We need a cover that closes the tape channel under a hand tool and serves as the lower grip. Coordinates: x forward from the main pin, z up from the frame's underside, y toward the far side. The channel is 17 mm wide, its underside at z -3 along the far edge and -2.8 along the near one, and runs from x -50 to 143.5; tape 11 mm wide enters and leaves at the ends. The cover swings on three lugs, 5 mm long, at x -20, 30 and 122, with 2.2 mm bores centred at y 11.3, z -3.3 and snap-in mouths of 1.7 mm. On the near side, barbs at x 42, 105 and 139 reach out to y -7.65 at z -4.6. A leaf presses the tape down with 0.7 N at x 136, z -7.5, and the cover must back it.

Fingers pull up with 100 N between x -48 and 25 and mustn't slip forward. Outdoors, 100,000 a year, no mould slides.

Polypropylene bears being snapped open at every refill, and a UV-stabilised grade suits the sun. The shape is a trough with 1.4 mm walls, 17.8 mm wide, open at both ends for the tape and slightly tapered to leave the mould.

The wall edges stand only 0.3 to 0.5 mm below the channel, so once the lugs have given a little they seat on it, and the hinge pins don't carry the whole squeeze. The floor then spans 15 mm: 100 N over some 70 mm of length gives about 8 MPa, which is modest for this plastic.

Ahead of the fingers the floor drops 7.7 mm into a rounded stop. Toward the nose it rises until its inside is at z -7.6 under the leaf, so the tape is pinched there.

Three small lips inside the near wall snap past the barbs. On the far side, 2 mm pins sit between pairs of ears, 0.2 mm clear of each lug.

CAD program (CadQuery, mm):

```python
"""Channel cover. Drawn shut."""

import cadquery as cq

CHANNEL_RIBS = (42, 105, 139)
HINGE_Z = -3.3
HINGE_D = 2
LUG_L = 5
COVER_Y = 11.3
COVER_LUGS = (-20, 30, 122)
COVER_T = 1.4
COVER_HALF = 8.9
COVER_BELLY = [(-48.5, -14), (33.5, -11.8, 3), (36, -19.5, 4), (50, -19.5, 7), (59, -11.2, 12), (144.5, -8.8)]


def cover_body():
    start = (COVER_BELLY[0][0], HINGE_Z)
    end = (COVER_BELLY[-1][0], HINGE_Z)
    side = cq.Sketch().polygon([start, *[c[:2] for c in COVER_BELLY], end, start])
    for x, z, r in COVER_BELLY[1:-1]:
        side = side.vertices(cq.selectors.NearestToPointSelector((x, z, 0))).fillet(r).reset()

    section = (
        cq.Workplane("YZ", origin=(-50, 0, 0))
        .polyline([(COVER_HALF - 0.3, -20), (COVER_HALF, HINGE_Z), (-COVER_HALF, HINGE_Z), (-COVER_HALF + 0.3, -20)])
        .close()
        .extrude(200)
    )
    body = cq.Workplane("XZ", origin=(0, 10, 0)).placeSketch(side).extrude(20).intersect(section)
    return body.edges().filter(
        lambda e: e.BoundingBox().zmax < HINGE_Z - 1 and e.BoundingBox().ylen < 1
    ).fillet(2)


cover = cover_body().faces("<X or >X or >Z").shell(-COVER_T)

for x in CHANNEL_RIBS:
    rib = (
        cq.Workplane("YZ", origin=(x - 2.5, 0, 0))
        .polyline([(-7.7, HINGE_Z), (-7.4, HINGE_Z), (-7.2, HINGE_Z - 0.5), (-7.2, HINGE_Z - 0.8), (-7.7, HINGE_Z - 0.8)])
        .close()
        .extrude(5)
    )
    cover = cover.union(rib)

for x in COVER_LUGS:
    pin = (
        cq.Workplane("YZ", origin=(x - LUG_L / 2 - 1.6, COVER_Y, HINGE_Z))
        .circle(HINGE_D / 2)
        .extrude(LUG_L + 3.2)
    )
    cover = cover.union(pin)
    for ear_x in (x - LUG_L / 2 - 1.6, x + LUG_L / 2 + 0.2):
        ear = (
            cq.Workplane("YZ", origin=(ear_x, 0, 0))
            .polyline([(COVER_HALF - 0.5, HINGE_Z), (COVER_Y + 1.2, HINGE_Z), (COVER_Y + 1.2, HINGE_Z - 1.6),
                       (COVER_HALF - 0.5, HINGE_Z - 2.8)])
            .close()
            .extrude(1.4)
            .edges("|X").edges(">Y").edges("<Z")
            .fillet(1)
        )
        cover = cover.union(ear)

result = cover
```
